Two flexible links, one each side, join a prosthetic hand to its forearm gauntlet and let the wrist bend 58° one way from the pose in which they lie straight. Taking the wrist axis as datum, the link is held 11 mm behind it in the gauntlet's rail and 11 mm ahead of it in the palm's wall. Its inner face must lie flush with the socket, as the wearer's limb rubs past. Counting outward from that face, the rail's outer side is at 6.3 mm, and a rigid horn that takes all the thrust passes along the link from 4 mm outward. What remains is bending, and a pull of about 4 N a side from the hanging hand and a 0.5 kg bottle. A worn link must come out by hand and a new one go in from the socket side, without adhesive. Eighty a year, in sweat and rain.

A link that bends at every grip and snaps in dry wants a tough elastomer. I mill it from 8 mm TPU sheet, in one set-up; disc cutters reach the undercuts.

The neck is 3.8 mm wide, just inside the horn, and 3.6 mm thick. It is 12.3 mm long between the cores but only 9 mm between the flanges, so 58° strains its skin by up to about 3.6 x 1.01 / (2 x 9) = 20%. Radii of 3.5 mm lead it into the cores.

Each end is a spool: a 1.2 mm flange bears on the inside, and a button springs out behind the seat. The head has a 10.4 mm core and an 11.6 mm button starting at 6.6 mm, clear of the rail's outer side. The foot has 9 and 10 mm, with its button at 3.8 mm. Both buttons are chamfered to lead in. A groove 1.4 mm wide under the head's button lets its rim fold on the way through the rail.

The model, in build123d:

```python
"""Wrist link. Both ends are pressed in from the inside, until their flanges bear and their buttons spring out behind the seats."""

import math
from collections import namedtuple
from build123d import *

LINK_REACH = 11
LINK_WEB, LINK_WIDTH = 3.6, 3.8  # the neck
Spool = namedtuple("Spool", "spot flange core button waist top lead")  # four diameters, the first of the flange's seat; from the inner face to the button's underside and its top; its lead-in
HEAD_SPOOL = Spool(19, 15.5, 10.4, 11.6, 6.6, 8, 1.1)  # in the rail
FOOT_SPOOL = Spool(10.6, 10.6, 9, 10, LINK_WIDTH, 5.9, 1.7)  # in the palm
RELIEF_D = 8.8
RELIEF_WIDTH = 1.4
FLANGE_THICK = 1.2
FLANGE_ROOT, CORE_ROOT = 2, 3.5  # the radii in which the neck runs into flanges and cores


def link_outline(head, foot, root):
    """The neck between two rounds of these diameters."""
    with BuildSketch() as outline:
        Rectangle(2 * LINK_REACH, LINK_WEB)
        for end, diameter in ((-1, head), (1, foot)):
            with Locations((end * LINK_REACH, 0)):
                Circle(diameter / 2)
        fillet([v for v in outline.vertices() if math.isclose(abs(v.Y), LINK_WEB / 2)], root)
    return outline.sketch


with BuildPart() as link:
    extrude(Plane.XZ * link_outline(HEAD_SPOOL.core, FOOT_SPOOL.core, CORE_ROOT), -LINK_WIDTH)
    extrude(Plane.XZ * link_outline(HEAD_SPOOL.flange, FOOT_SPOOL.flange, FLANGE_ROOT), -FLANGE_THICK)
    for end, spool in ((-1, HEAD_SPOOL), (1, FOOT_SPOOL)):
        for diameter, start, stop in ((spool.core, 0, spool.waist), (spool.button, spool.waist, spool.top)):
            with Locations((end * LINK_REACH, (start + stop) / 2, 0)):
                Cylinder(diameter / 2, stop - start, rotation=(90, 0, 0))
        chamfer(link.edges(Select.LAST).sort_by(Axis.Y)[-1], spool.lead)
    with BuildSketch(Plane.XZ.offset(-HEAD_SPOOL.waist)):
        with Locations((-LINK_REACH, 0)):
            Circle(HEAD_SPOOL.button / 2)
            Circle(RELIEF_D / 2, mode=Mode.SUBTRACT)
    extrude(amount=RELIEF_WIDTH, mode=Mode.SUBTRACT)

result = link.part
```
